This shaft carries the rotor of a small pump motor and drives the pump's gear at 10,000 rpm, with 0.75 N m rated and 1.75 N m peak; 120 are needed a year. Measured upward from the motor's mounting face, it runs in two ball bearings of 8 x 16 x 5 mm, at 1 to 6 and 39.5 to 44.5 mm, whose inner rings are 10.6 mm outside and are pressed on to it, and carries a rotor of 26 mm bore from 9 to 38 mm. Below the face, the gear's socket runs from -1.6 to -7.5 mm, with a bore of 8.04 mm and a flat 3.02 mm from the axis; the oil seal runs on the gear's hub, and the housing's floor lies at 6 mm.

No seal rubs on this shaft, so it needs no hardening, and I turn it from 303 stainless bar. Both 8 mm journals are ground to k5, 8.001 to 8.007 mm, so that the inner rings sit tight, and in one holding, since at 10,000 rpm they must share an axis.

The rotor slides over the upper end on to a 25.96 mm hub, which leaves 0.02 mm all round for adhesive, and stops against a 29 mm collar. That collar starts at 7.5 mm, clear of the housing's floor by 1.5. The shoulders beside the bearings are 10.4 mm across, so they touch only the inner rings.

A milled flat, 3 mm from the axis, drives the gear. It engages over 5.4 mm. At 1.75 N m, half its width carries about 1 kN, or 1,000 / (2.65 x 5.4) = 70 MPa on average, which 303 bears. The tip ends at -7 mm, 0.5 short of the socket's floor, so the shaft never pushes on the gear.

The part in build123d (millimetres):

```python
"""Motor shaft."""

from functools import cache
from build123d import *

MOTOR_BEARING = (8, 16, 5)  # 688
MOTOR_FLOOR = 6
STATOR_L = 25
STATOR_Z = 11
ROTOR_BORE = 26


def lathe_section(*points):
    """The half section (diameter, z) of a turned piece."""
    return Face(Wire.make_polygon([(d / 2, 0, z) for d, z in points]))


ROTOR_Z, ROTOR_L = STATOR_Z - 2, STATOR_L + 4
TOP_BEARING_Z = ROTOR_Z + ROTOR_L + 1.5
SHAFT_TIP, SHAFT_FLAT = -7, 3  # the motor shaft's end in the pump's gear


@cache
def make_motor_shaft():
    d, shoulder, hub, top = MOTOR_BEARING[0], MOTOR_BEARING[0] + 2.4, ROTOR_BORE - 0.04, TOP_BEARING_Z + MOTOR_BEARING[2]
    with BuildPart() as shaft:
        revolve(lathe_section(
            (0, SHAFT_TIP), (d - 1, SHAFT_TIP), (d, SHAFT_TIP + 0.5), (d, MOTOR_FLOOR), (shoulder, MOTOR_FLOOR), (shoulder, ROTOR_Z - 1.5), (ROTOR_BORE + 3, ROTOR_Z - 1.5), (ROTOR_BORE + 3, ROTOR_Z), (hub, ROTOR_Z),
            (hub, ROTOR_Z + ROTOR_L - 0.5), (hub - 1, ROTOR_Z + ROTOR_L), (shoulder, ROTOR_Z + ROTOR_L), (shoulder, TOP_BEARING_Z), (d, TOP_BEARING_Z), (d, top - 0.5), (d - 1, top), (0, top)), Axis.Z)
        with Locations((SHAFT_FLAT, 0, 0.5)):  # driving flat
            Box(d, d, d, align=(Align.MIN, Align.CENTER, Align.MAX), mode=Mode.SUBTRACT)
    return shaft.part


result = make_motor_shaft()
```
